This piece closes the upper end of a hydraulic cylinder, joins it to its mounting eye and stops the piston. Two cylinders per grapple make 80 a year.

Distances run along the cylinder from the eye's pin axis. The eye is a thick tube round the pin, 60 mm across and 98 mm long, and lies square to the cylinder. It offers a flat round seat, 36 mm across, at 24 mm. The barrel starts at 32 mm; it is bored 78 mm to a depth of 12 mm and 75 mm beyond. Oil enters through its wall at 72 mm.

The piston must stop with its face at 62 mm. That face is a ring, 52 to 70.6 mm across. From its middle a nut 42 mm over the corners and the end of the rod stick out by 17 mm.

The oil holds up to 210 bar: 93 kN pushes this piece onto the eye, and 73 kN can pull it away through the barrel.

All of it is round, so it is turned from S355 bar, which welds to both the eye and the barrel.

A 35 mm neck stands in the eye's seat. At 93 kN it is pressed with 97 MPa. The plug next to it, 77.9 mm across, fills the barrel's 12 mm counterbore and meets the shoulder there, which sets its depth. Its outer edge is cut back 4 mm over 7 mm, as half of a V-groove for the weld that takes the 73 kN. That weld must be made before the eye goes on and covers it.

The eye's own weld must take the 73 kN too, and it can't run round the neck: the eye reaches up to 30 mm, which leaves a torch only 2 mm below the plug. The eye is welded to the plug's end face along both its flanks instead, where its round side opens the gap to 8 mm at 18 mm from the middle and to 14 mm at 24 mm. Several runs fill it between these two lines. Two such welds, each 50 mm long with a 6 mm throat, have 600 mm² and bear 122 MPa, about half of what a weld in S355 may take.

A ring, 46 to 62 mm across, stands out from the plug to 62 mm and stops the piston. The two faces share 895 mm², so even 73 kN gives only 82 MPa. The pocket inside the ring is 18 mm deep and clears the rod's end by 1 mm. Outside it, 6.5 mm stays free to the bore for oil.

CAD program (CadQuery, mm):

```python
"""Cylinder base. Its inner ring stops the piston; the pocket takes the piston nut."""

import cadquery as cq

EDGE = 0.5  # lead-in chamfer
ROD_D = 35
EYE_SEAT_Z = 24  # the eye is welded along both its flanks to the plug's end face, not round the neck
BARREL_Z = (32, 290)
BASE_D, BASE_Z, WELD_GROOVE = 78, 44, (4, 7)  # the base is a plug on a shoulder in the barrel; half width and depth of the V round it
PISTON_STOP = 62
STOP_RING = (46, 62)


def base_profile():
    """Half the section of a round piece, through (radius, z)."""
    neck, plug, end = ROD_D / 2, (BASE_D - 0.1) / 2, BARREL_Z[0]
    pocket, ring = STOP_RING[0] / 2, STOP_RING[1] / 2
    return [(0, EYE_SEAT_Z), (neck - EDGE, EYE_SEAT_Z), (neck, EYE_SEAT_Z + EDGE), (neck, end),
            (plug - WELD_GROOVE[0], end), (plug, end + WELD_GROOVE[1]), (plug, BASE_Z - EDGE), (plug - EDGE, BASE_Z),
            (ring, BASE_Z), (ring, PISTON_STOP), (pocket, PISTON_STOP), (pocket, BASE_Z), (0, BASE_Z)]


base = cq.Workplane("XZ").polyline(base_profile()).close().revolve(360, (0, 0, 0), (0, 1, 0))

result = base
```
